A machine's door stands and turns on this pin at its lower left corner. With it the fitter sets the door's height, 1 mm up or down, to centre the door in its opening.

- Datum: the upper end face of the fixed hinge block, with y up along the hinge.
- Block: plastic, threaded M6 for 25 mm down from the datum. Below that, a 5 mm hole lets in a tool while the front panel is off.
- Door: its end face is at y 4. Above it is a plain seat of 6.1 mm, 21.6 mm deep, with a drill point that rests on the pin.
- Loads: at most 25 N down from the door's weight and 14 N sideways.
- Motion: the door swings 136 degrees by hand, and the setting must not creep.
- Surroundings: splashes of deionized water.
- We build 200 machines a year, with one such pin in each.

Height adjustment and hinge are one piece here: a screw whose plain upper end is the journal. It is made from 6 mm ground bar, 48 mm long, with 22 mm in the block, 4 mm across the gap and 22 mm in the door.

The M6 thread runs 26 mm from the lower end, which takes it across the gap. A thin M6 nut, up to 3.2 mm high, fits in that gap and locks the setting. But with the door set 1 mm down, only 3 mm of the gap is left: from 0.8 mm down the door would rub on a nut of full height and could loosen it. So the nut is faced to 2.5 mm before it is fitted, which leaves 0.5 mm clear at the lowest setting. The model below shows only the pin. The tip above stays round, so that the door does not turn on a thread.

The lower end has a slot 1 mm wide and 1.5 mm deep, which a screwdriver reaches through the block's 5 mm hole. Both ends are chamfered 0.6 mm; the upper one beds in the seat's drill point.

Bending is slight: 14 N × 15 mm = 210 N·mm on the thread's 4.8 mm core (10.9 mm³) gives about 19 N/mm². The 17-4PH does not rust when splashed, and ageing hardens the slot's edges against the screwdriver.

The part in CadQuery (millimetres):

```python
"""Lower hinge pin. M6 in its block, and slotted, to set the door's height"""

import cadquery as cq

BLOCK_GAP = (3, 4)
PIN_D = 6
PIN_IN = 22
PIN_SLOT = (1, 1.5)


def hinge_pin():
    """z = 0 is the datum, its block's upper end; z runs up, as y does in the brief."""
    return pin(PIN_D, 2 * PIN_IN + BLOCK_GAP[1], 0.6).translate((0, 0, -PIN_IN))


def pin(d, length, edge=0.5):
    """From z = 0 up."""
    return cq.Workplane("XY").circle(d / 2).extrude(length).edges("%CIRCLE").chamfer(edge)


slot = (
    cq.Workplane("XY", origin=(0, 0, -PIN_IN))
    .rect(PIN_SLOT[0], 2 * PIN_D)
    .extrude(PIN_SLOT[1])
)

result = hinge_pin().cut(slot)
```
